A camera housing hangs between the two bars of a boom on a field robot, and is narrower than the space between them. One of these parts fills the gap on each side. The datum is the lower of the two screw holes in the housing's side.

- Housing: 172 mm wide. Each side runs from −12 to +60 mm along the boom and is 37 mm across, from −20 to +17 mm. Its ends are rounded to 4 mm, so it is flat from −8 to +56 mm.
- Bars: inner faces 192 mm apart, 20 mm thick.
- Two M5 x 40 screws a side, at 0 and 25 mm, pass bar and part. They enter threads 10.5 mm deep.
- The joint must not let the camera rock. Camera weight is about 1 kg, with 3 g shocks.
- Open field, 0 to 40 °C; 40 a year.

The gap is (192 − 172) / 2 = 10 mm, a stock thickness of flat bar. A piece of 30 x 10 mm 6061-T6 is sawn to 70 mm and drilled, with no face to machine.

Two loose bushes would also fill the gap, but they touch the housing only around each screw and are fiddly to hold in place. One plate spans both screws and bears over most of the housing's side, which keeps the camera from rocking.

The plate runs from −12 to +58 mm along the boom and 15 mm either side of the screws, so it stays within the housing's outline. It passes the flat of the side by 4 mm at the lower end and 2 mm at the upper, over the rounded corners, and bears on the 64 mm between, which take in both screws. Two 5.5 mm holes, 25 mm apart, let the M5 screws through. With a 1 mm washer the screw enters the housing by 40 − 1 − 20 − 10 = 9 mm, within the 10.5 mm thread.

The model, in build123d:

```python
"""Corner plate."""

from build123d import *

BOOM_CELL = 20
CLEAR = {3: 3.4, 4: 4.5, 5: 5.5, 6: 6.6, 8: 9}  # ISO 273 medium clearance holes
CAMERA = (172, 72, 40)
CAMERA_HEEL = 12
CAMERA_CLAMP = 25
BOOM_Y = 106
CORNER_PLATE = (70, 30)


def plate_section(corners, radius, holes=()):
    """A flat outline with round corners and holes of (x, y, diameter)."""
    with BuildSketch() as section:
        Polygon(*corners, align=None)
        if radius:
            fillet(section.vertices(), radius)
        for x, y, d in holes:
            with Locations((x, y)):
                Circle(d / 2, mode=Mode.SUBTRACT)
    return section.sketch


def corners(x0, x1, y0, y1):
    return [(x0, y0), (x1, y0), (x1, y1), (x0, y1)]


CORNER_PLATE_T = BOOM_Y - BOOM_CELL / 2 - CAMERA[0] / 2

with BuildPart() as plate:
    extrude(plate_section(corners(-CAMERA_HEEL, CORNER_PLATE[0] - CAMERA_HEEL, -CORNER_PLATE[1] / 2, CORNER_PLATE[1] / 2), 0, [(x, 0, CLEAR[5]) for x in (0, CAMERA_CLAMP)]), amount=CORNER_PLATE_T)

result = plate.part
```
